Design the shaft of an outrunner motor that drives a drone's propeller directly.

Heights are from the lower face of the lowest bearing.
1. Three ball bearings, 20 mm bore and 12 mm wide, stand from 0 to 36 in a fixed housing. Their inner rings turn with the shaft.
2. The motor's cast aluminium bell has a 20 mm bore from 36 to 54. It must run true and never loosen.
3. The propeller hub is screwed to the bell's top at 54, and is to be centred by the shaft. Its recess is 28.1 mm across and 4 mm deep.
4. The propeller pulls the bell upward with up to 590 N. Drive torque passes from bell to hub without the shaft.
5. Below the bearings there is a space 32 mm across and 8 mm deep.
6. 2,400 rpm, rain and spray chemicals, 12,000 a year.

The shaft has three jobs: hold the bell true, pass 590 N of lift into the bearings and centre the propeller. It works wet, so it is hardened 420 stainless, turned from bar and ground on its seats.

A head 28 mm across and 3 mm high sits on the bell. The bell pulls up against it, and the same head centres the propeller hub in its 28.1 mm recess. Below it the bell's seat is 0.025 mm over 20 mm for a press fit; the bell is warmed to go on. The bearing seat is 20 mm, with a short taper between the two. Right under the head the seat ends in a relief groove, 2 mm wide and 0.3 mm deep. Without it the seat would meet the head in a sharp corner, which a grinding wheel can't reach; the radius it leaves, perhaps 0.3 mm, would hold the bell off the head by up to as much. Below the groove, 15 mm of full seat grips the bell.

The lower end has an M8 thread, 16 mm deep. A screw and washer there draw bearings and bell together against the head, and carry the lift: 590 N on about 37 mm² of screw core is 16 MPa. The shaft ends 0.2 mm inside the lowest bearing's face, so that the washer bears on the bearing ring and not on the shaft.

The part in CadQuery (millimetres):

```python
"""Shaft. The lowest bearing's lower face lies at z = 36, so heights here are 36 more than in the brief."""

import math
import cadquery as cq

MOTOR_TOP = 90
BEARING_BORE = 20
BEARING_W = 12
BEARING_Z = 36
BEARINGS = 3

BELL_NOSE = BEARING_Z + BEARINGS * BEARING_W
SHAFT_PRESS, SHAFT_HEAD = 0.025, (28, 3)  # the bell is warmed for it, and clamped between the head and the bearings
SHAFT_RELIEF = (2, 0.3)  # width and depth of the groove under the head, where the grinding wheel runs out
RELIEF_FILLET = 0.2
SHAFT_END = BEARING_Z + 0.2
TAP, TAP_DEPTH = 8, 16
DRILL, DRILL_DEPTH = 6.8, 22

r, seat, head = BEARING_BORE / 2, (BEARING_BORE + SHAFT_PRESS) / 2, SHAFT_HEAD[0] / 2
width, depth = SHAFT_RELIEF
relief = seat - depth  # turned to size before the seat is ground
top = MOTOR_TOP + SHAFT_HEAD[1]

shaft = (
    cq.Workplane("XZ")
    .moveTo(0, SHAFT_END)
    .lineTo(r - 0.5, SHAFT_END)
    .lineTo(r, SHAFT_END + 0.5)
    .lineTo(r, BELL_NOSE)
    .lineTo(seat, BELL_NOSE + 1)
    .lineTo(seat, MOTOR_TOP - width)
    .lineTo(relief + RELIEF_FILLET, MOTOR_TOP - width)
    .tangentArcPoint((-RELIEF_FILLET, RELIEF_FILLET))
    .lineTo(relief, MOTOR_TOP - RELIEF_FILLET)
    .tangentArcPoint((RELIEF_FILLET, RELIEF_FILLET))
    .lineTo(head, MOTOR_TOP)
    .lineTo(head, top - 0.5)
    .lineTo(head - 0.5, top)
    .lineTo(0, top)
    .close()
    .revolve(360, (0, 0), (0, 1))
)

tapped_hole = (
    cq.Workplane("XZ", origin=(0, 0, SHAFT_END))
    .polyline([
        (0, 0),
        (TAP / 2, 0),
        (TAP / 2, TAP_DEPTH),
        (DRILL / 2, TAP_DEPTH),
        (DRILL / 2, DRILL_DEPTH),
        (0, DRILL_DEPTH + DRILL / 2 / math.tan(math.radians(59))),
    ])
    .close()
    .revolve(360, (0, 0), (0, 1))
)

result = shaft.cut(tapped_hole)
```
